A motor shaft passes 25.5 N m of holding torque to a brake disc through this hub, which sits against a shaft shoulder on a 25.035 mm seat with a 6 × 6 × 14 key standing 2.5 mm proud. Measured back from that shoulder, the disc's toothed bore spans 8 to 17.4 mm and an armature that must not be touched begins at 18 mm. The bore has 20 straight-sided grooves, 4.0 mm wide at 22.3 mm radius and 2.6 mm wide at 24.8, flaring over their front 1.5 mm to 5.8 mm at 23.2 and 4.4 mm at 25.7; the disc slides 0.1 mm on the hub and is pushed over it blind, from the rear, with the shaft free to turn. Make 20,000 a year.

Twenty teeth and a keyway, all parallel to the axis, suit a punch and die. At this volume sintered steel avoids cutting each tooth, and only the bore is ground.

The teeth follow the disc's grooves with 0.1 mm less all round: 3.8 mm wide at 22.2 mm radius, 2.4 mm at 24.7. That lets the disc slide.

A length of 16 mm ends 2 mm short of the armature and covers most of the disc's toothed bore. The last 1.5 mm of each tooth narrows to a tip 0.6 mm wide, so that sloping flanks that meet turn the free shaft into mesh. Flat ends can still meet: at 23.6 mm radius the hub's are 0.7 mm wide and the disc's 1.7 mm, so they overlap over 2.4 mm of each 7.4 mm pitch, about one start in three. A push alone does not turn the shaft then; under a light push, turn it by its output end, by up to half a pitch or 9°, until the teeth enter.

The 25 mm bore gives 0.035 mm of interference on the seat. If the key alone took the torque, its 8 mm of straight flank would see 2040 N on 20 mm², about 100 MPa; the press fit shares that. Seven millimetres of steel remain between keyway and tooth roots.

The part in CadQuery (millimetres):

```python
"""Brake hub. z = 0 is its rear end, where the teeth are pointed; the shaft's shoulder is at z = 16.
BRAKE_SEAT, POLE_Z, LINING_Z and BRAKE_HUB_Z count from the motor's mounting face instead."""

from math import cos, radians, sin
import cadquery as cq

BRAKE_SEAT = -134
BRAKE_H = 26
AIR_GAP = 0.1
ARMATURE_T = 5.8
POLE_Z = BRAKE_SEAT + BRAKE_H
LINING_Z = POLE_Z + AIR_GAP + ARMATURE_T
SPLINES = 20
SPLINE_ROOT = 22.2
SPLINE_TIP = 24.7
SPLINE_LEAD, SPLINE_POINT = 1.5, 0.9       # the teeth of hub and disc end in points: this long, and this much narrower a side
BRAKE_HUB_Z, BRAKE_HUB_L, BRAKE_HUB_BORE = LINING_Z + 2, 16, 25      # it ends 2 short of the armature
BRAKE_KEY = (6, 6, 14, 3.5, BRAKE_HUB_Z + BRAKE_HUB_L / 2)


def turned(point, angle):
    """A point turned about the axis."""
    x, y = point
    return x * cos(radians(angle)) - y * sin(radians(angle)), x * sin(radians(angle)) + y * cos(radians(angle))


def keyed_bore(d, key, length):
    """A bore with a keyway toward +y."""
    width, height, _, depth, _ = key
    top = d / 2 - depth + height + 0.2
    keyway = (
        cq.Workplane("XY")
        .polyline([(-width / 2, 0), (width / 2, 0), (width / 2, top - 0.2), (width / 2 - 0.2, top), (0.2 - width / 2, top), (-width / 2, top - 0.2)])
        .close()
        .extrude(length)
    )
    return cq.Workplane("XY").circle(d / 2).extrude(length).union(keyway)


def spline(play=0):
    """The outline of the brake's straight-flanked spline."""
    tooth = [(SPLINE_ROOT + play, -1.9 - play), (SPLINE_TIP + play, -1.2 - play), (SPLINE_TIP + play, 1.2 + play), (SPLINE_ROOT + play, 1.9 + play)]
    return [turned(p, k * 360 / SPLINES) for k in range(SPLINES) for p in tooth]


def hub_teeth():
    """The hub before its bore: its teeth run to points at the end that meets the disc, behind a flat of 0.2 for the punch."""
    teeth = cq.Workplane("XY").workplane(offset=SPLINE_LEAD).polyline(spline()).close().extrude(BRAKE_HUB_L - SPLINE_LEAD)
    points = (
        cq.Workplane("XY")
        .polyline(spline(-SPLINE_POINT)).close()
        .workplane(offset=SPLINE_LEAD)
        .polyline(spline(-0.2)).close()
        .loft(ruled=True)
    )
    return teeth.union(points)


result = hub_teeth().cut(keyed_bore(BRAKE_HUB_BORE, BRAKE_KEY, BRAKE_HUB_L))
```
